A crank in a wafer arm swings over a fixed aluminium block. Two of these parts stand out of the block and end its swing, one at each end.

- Each carries a bought urethane sleeve, 4 mm bore, 7 mm outside and 4 mm long, which must not creep off.
- The block can take a blind hole 5 mm deep, sized to suit.
- The crank's flank passes between 1.5 and 5 mm above the block's face.
- If the sleeve is crushed or lost, the crank must still meet something solid within 1 mm.
- Force on the flank: 150 N at most, when the drive's coupling slips.
- Quantity: 200 a year.

A soft stop, a hard stop and a keeper for the sleeve can all be one headed pin. It is turned from stainless steel 303 bar.

The shank is 4 mm across to suit the sleeve, and 9 mm long: 5 mm in the block and 4 mm under the sleeve. It is ground, because a press fit holds it and nothing else does. The head is 6 mm across and 1 mm thick. It shuts the sleeve in against the block, and its rim lies 0.5 mm behind the sleeve's surface. The flank can squeeze the urethane by no more than that before it meets steel.

The hard stop bends the pin most. 150 N at 4.5 mm from the block, on a 4 mm shank, gives 150 x 4.5 / 6.28 = 107 MPa, well below the steel's yield. The head's rim is left unchamfered, so that its whole 1 mm can bear.

The model, in build123d:

```python
"""Crank stop pin, head up as in the arm. The end in the block is at z = 0 and the block's face at z = 5."""

from math import radians, tan
from build123d import *

LEAD_IN, CENTRE_D = 0.3, 1.8
STOP_D = 4
STOP_HEAD = (6, 1)
CRANK_BUFFER_L = 4
CRANK_STOP_SUNK = 5
REACH_BUFFER_L = 10
THROAT_Z = (10, 33)
CRANK_STOP_STEPS, REACH_STOP_STEPS = ([(STOP_D, shank), STOP_HEAD] for shank in (CRANK_STOP_SUNK + CRANK_BUFFER_L, THROAT_Z[0] + REACH_BUFFER_L))


def outline(*corners):
    """A polygon through (x, y) corners; a third number rounds that corner."""
    with BuildSketch() as sketch:
        with BuildLine():
            Polyline([c[:2] for c in corners], close=True)
        make_face()
        for x, y, r in (c for c in corners if len(c) == 3):
            fillet(sketch.vertices().sort_by_distance((x, y, 0))[0], r)
    return sketch.sketch


def lathe_profile(steps, z=0, sharp=()):
    """(radius, z) along a stepped outside. Ends and shoulders are chamfered, but for the steps listed as sharp."""
    points = []
    for k, (d, length) in enumerate(steps):
        r = d / 2
        for other, end, inward in ((k - 1, z, 1), (k + 1, z + length, -1)):
            drop = r - (steps[other][0] / 2 if 0 <= other < len(steps) else 0)
            edge = 0 if k in sharp or length < 1 or drop <= 0 else LEAD_IN if drop > 0.5 else min(drop, 0.1)
            if 0 < drop < 0.1:
                points += [(r, end + inward * 0.5)]
            else:
                points += [(r - edge, end), (r, end + inward * edge)][::inward] if edge else [(r, end)]
        z += length
    return points


def turn(steps, bore=0, z=0, sharp=(), centres=False):
    """Revolves a stepped profile about z, with a chamfered bore or with centre holes to be ground on."""
    points = lathe_profile(steps, z, sharp)
    low, high, r = points[0][1], points[-1][1], bore / 2
    mouth, sunk = (CENTRE_D / 2, CENTRE_D / 2 / tan(radians(30))) if centres else (r + LEAD_IN, LEAD_IN)
    inside = [(mouth, high), (r, high - sunk), (r, low + sunk), (mouth, low)] if bore or centres else [(0, high), (0, low)]
    revolve(Plane.XZ * outline(*points, *inside), Axis.Z)


steps = CRANK_STOP_STEPS

with BuildPart() as part:
    turn(steps, sharp=[1])

result = part.part
```
